Two vertical seams in a robot's round skin, 225 mm in radius, each need a cover that hides the screws, sits flush and comes off for service without marking the shells; that makes 2,000 a year. The recess for it starts at the skirt, 126 mm above the floor, ends in a half round at 249.8, has flanks sloping at 57 degrees from its axis and a floor 12.6 mm wide at radius 221.4 on which M3 screw heads stand 1.65 mm high at 149, 165, 205 and 221 mm. Behind the floor a 4 mm steel upright with its face at radius 219 has openings 5 mm wide and 4 high, centred at 134.4 and 235.6 mm, and the floor is open in front of them.

To come off without marks it should have no screws of its own, so I mould it in ABS with a snap leg near each end. The body is 1.7 mm deep at its middle, which leaves 0.25 mm over the screw heads. It is 21 mm wide, curved to the skin's radius, and its sloping sides end in a 0.5 mm land instead of a feather edge.

Three small feet rest on the recess floor clear of the screws, so that a push in the middle does not dent it.

The legs are 4 mm wide and 1.2 thick and reach through the upright. Their 0.8 mm barbs catch behind it. Passing the opening bends a leg about 0.75 mm at the barb's crest, 8.5 mm from where its root radius ends, roughly 1.9 percent strain. The barbs are ramped on the holding side too, so they let go when the strip is prised from the shallow notch at its foot. Both broad faces of each leg meet the body in a 0.5 mm radius, which adds about a fifth to the strain there. A nearly sharp corner of 0.1 mm would about double it, and could crack the ABS after repeated removal. The radii stay 1.4 mm above the recess floor.

The part in build123d (millimetres):

```python
"""Seam strip. y is the height above the floor, z points outward from the body's surface."""

import math
from build123d import *

STOUT_T = 4
DISC_T = 2.5
R, WALL, SEAM_GAP = 225, 3, 0.4
SKIRT_TOP = 126
SHELL_TOP = 283
STRIP_W, STRIP_TOP, STRIP_T, STRIP_LAND = 21, 248.5, 1.7, 0.5
PRY_W, PRY_H = 15, 1.5
CHANNEL_R = 221.4
CHANNEL_TAPER = 57
TAB = 4.5
LEGS_Z, LEG_W, LEG_T, BARB, BARB_RAMP = (133, 237), 4, 1.2, 0.8, 0.7  # the strip's snap legs
LEG_ROOT = 0.5  # radius between a leg's broad faces and the body, against cracks
LEG_HOLE, FEET_Z = (5, 4), (140, 185, 231)
UPRIGHT_R = 219
POST_H = 29.5
TRAY_Z = SHELL_TOP + POST_H
RING_H = 22.5
RING_Z = TRAY_Z + DISC_T
PLATE_Z = RING_Z + RING_H
HEIGHT = PLATE_Z + DISC_T
HIGH = (Align.CENTER, Align.CENTER, Align.MAX)


def tan(degrees):
    return math.tan(math.radians(degrees))


def outline(points, plane=Plane.XY):
    """A face inside straight lines."""
    return plane * Face(Wire.make_polygon(points))


STRIP_FOOT = SKIRT_TOP + SEAM_GAP
CATCH_Z = UPRIGHT_R - STOUT_T - R  # where the strip's barbs hold behind the upright; their ramps let go when it is prised

half, head = STRIP_W / 2, STRIP_TOP - STRIP_W / 2
land = -STRIP_LAND - half ** 2 / (2 * R)
side = [(0, 1), (half, 1), (half, land), (half - (STRIP_T + land) * tan(CHANNEL_TAPER), -STRIP_T), (0, -STRIP_T)]
with BuildPart() as strip:
    extrude(outline(side[1:4] + [(-u, z) for u, z in side[3:0:-1]], Plane.XZ.offset(-head)), amount=head - STRIP_FOOT, dir=(0, -1, 0))
    revolve(outline(side, Plane.XZ.offset(-head)), Axis((0, head, 0), (0, 0, 1)), 180)
    with Locations((0, 0, -R)):
        Cylinder(R, 2 * HEIGHT, rotation=(90, 0, 0), mode=Mode.INTERSECT)
    pry_r = (PRY_W ** 2 / 4 + PRY_H ** 2) / (2 * PRY_H)
    with Locations((0, STRIP_FOOT + PRY_H - pry_r)):
        Hole(pry_r, WALL)
    with Locations([(0, z, -STRIP_T) for z in FEET_Z]):
        Box(2 * TAB, LEG_T, R - STRIP_T - CHANNEL_R, align=HIGH)
    for z, way in zip(LEGS_Z, (-1, 1)):
        face = LEG_HOLE[1] / 2 - 0.05
        crest = CATCH_Z - BARB_RAMP
        leg = [(face, -STRIP_T), (face, CATCH_Z), (face + BARB, crest), (face + BARB, crest - 0.3), (face - 0.4, crest - 2.5), (face - LEG_T + 0.15, crest - 2.5), (face - LEG_T, -STRIP_T)]
        low, high = face - LEG_T - 2 * LEG_ROOT, face + 2 * LEG_ROOT
        leg += [(low, -STRIP_T), (low, LEG_ROOT - STRIP_T), (high, LEG_ROOT - STRIP_T), (high, -STRIP_T)]  # sunk in the body, to form the root's corners
        points = [(z - way * (LEG_HOLE[1] - LEG_T) / 2 + way * y, w) for y, w in leg]
        section = outline(points)
        roots = [section.vertices().sort_by_distance(points[k])[0] for k in (0, 6)]
        extrude(Plane.YZ * section.fillet_2d(LEG_ROOT, roots), amount=LEG_W / 2, both=True)

result = strip.part
```
